Two ball bearings, 15 x 32 x 9 mm, carry a short belt-driven shaft inside a robot's wrist, at up to 3,200 rpm. An M5 screw in the shaft's end pushes everything on it together with up to 5 kN, and this piece passes that force from one inner ring to the other. The inner rings' facing sides are 23.5 mm apart and end at a diameter of about 21 mm. The shaft measures 15.01 mm. Around it, the fixed housing has a 28 mm bore between shoulders 23.4 mm apart for the outer rings. Wanted: 300 a year.

The piece is a plain tube in compression, turned and bored from C45 bar and oiled.

Its length matters most. At 23.5 mm it is 0.1 mm longer than the distance between the housing's shoulders. The screw's force therefore runs through the inner rings and the spacer, and does not pull the outer rings against their shoulders through the balls. The length must be held to ±0.03 mm, and so must the housing's 23.4 mm, which leaves the spacer at least 0.04 mm longer. The usual ±0.2 mm for turned lengths, on either of them, could make it the shorter of the two.

The bore is 15.1 mm and slides over the shaft with 0.09 mm of play; the rings centre the shaft, so the spacer need not. The outside is 19 mm. That keeps it on the inner rings' faces, clear of the seals, and 4.5 mm off the fixed bore. Small chamfers of 0.3 mm keep burrs from tilting a ring. They leave 72 mm² at the ends, so 5 kN gives 69 MPa, far below what C45 bears.

CAD program (build123d, mm):

```python
"""Bearing spacer, along the z axis from 41 to 64.5; z counts from the middle of the wrist."""

from typing import NamedTuple
from build123d import *

LEAD_IN = 0.6  # at bores, pilots and shaft ends


class Servo(NamedTuple):
    """Catalogue sizes of an AC servo motor with brake and encoder."""
    square: float
    flange: float
    pilot: float
    pilot_high: float
    circle: float
    screw: int
    body: float
    cap: float
    length: float
    shaft: float
    shoulder: float
    shaft_length: float
    key: float
    plugs: list  # each: its distance behind the flange, its size, how far from the axis it ends


SMALL = Servo(60, 7, 50, 3, 70, 5, 120, 50, 145, 14, 8.5, 30, 5, [(105, 14, 40), (133, 12, 40)])
LEDGE = 66
TRUNNION_FROM = 32
CROSS_SHIM = (15.1, 21, 1)  # DIN 988: the pulley bears on the inner ring alone
TRUNNION_END = LEDGE + SMALL.shoulder - CROSS_SHIM[2]
CROSS_BEARING = (15, 32, 9)
CROSS_COLLAR = 19


def outline(points):
    """A polygon; a third number rounds that corner."""
    with BuildSketch() as sketch:
        flat = [p[:2] for p in points]
        clockwise = sum((b[0] - a[0]) * (b[1] + a[1]) for a, b in zip(flat, flat[1:] + flat[:1])) > 0
        Polygon(*(flat[::-1] if clockwise else flat), align=None)
        for x, y, radius in (p for p in points if len(p) > 2):
            fillet(sketch.vertices().sort_by_distance((x, y, 0))[0], radius)
    return sketch.sketch


def broken(points, size=LEAD_IN, beyond=0):
    """A turned profile, counter-clockwise in (r, z), with its outside corners chamfered beyond a radius."""
    out = []
    for a, b, c in zip(points[-1:] + points[:-1], points, points[1:] + points[:1]):
        u, v = Vector(*b) - Vector(*a), Vector(*c) - Vector(*b)
        if b[0] > beyond and min(u.length, v.length) > 0.7 and u.cross(v).Z > 0.99 * u.length * v.length:
            cut = min(size, round(min(u.length, v.length) / 3, 1))
            out += [tuple(Vector(*b) - u.normalized() * cut)[:2], tuple(Vector(*b) + v.normalized() * cut)[:2]]
        else:
            out.append(b)
    return out


def stepped(start, outside, inside=()):
    """A turned profile from z = start: outside and inside are (diameter, the z that it runs to)."""
    def side(steps):
        return [(d / 2, z) for (d, end), begin in zip(steps, [start] + [s[1] for s in steps]) for z in (begin, end)]
    points = side(outside) + side(inside or [(0, outside[-1][1])])[::-1]
    return [p for k, p in enumerate(points) if p[0] or points[k - 1][0] or points[(k + 1) % len(points)][0]]


def spin(profile, place=Location(), mode=Mode.ADD):
    """Revolves an (r, z) profile about the z axis of a frame."""
    revolve((place * Plane.XZ.location * outline(profile)).faces(), Axis.Z.located(place), mode=mode)


BEARING_SPACER = broken(stepped(TRUNNION_FROM + CROSS_BEARING[2], [(CROSS_COLLAR, TRUNNION_END - CROSS_BEARING[2])], [(CROSS_SHIM[0], TRUNNION_END - CROSS_BEARING[2])]), 0.3)

with BuildPart() as spacer:
    spin(BEARING_SPACER)

result = spacer.part
```
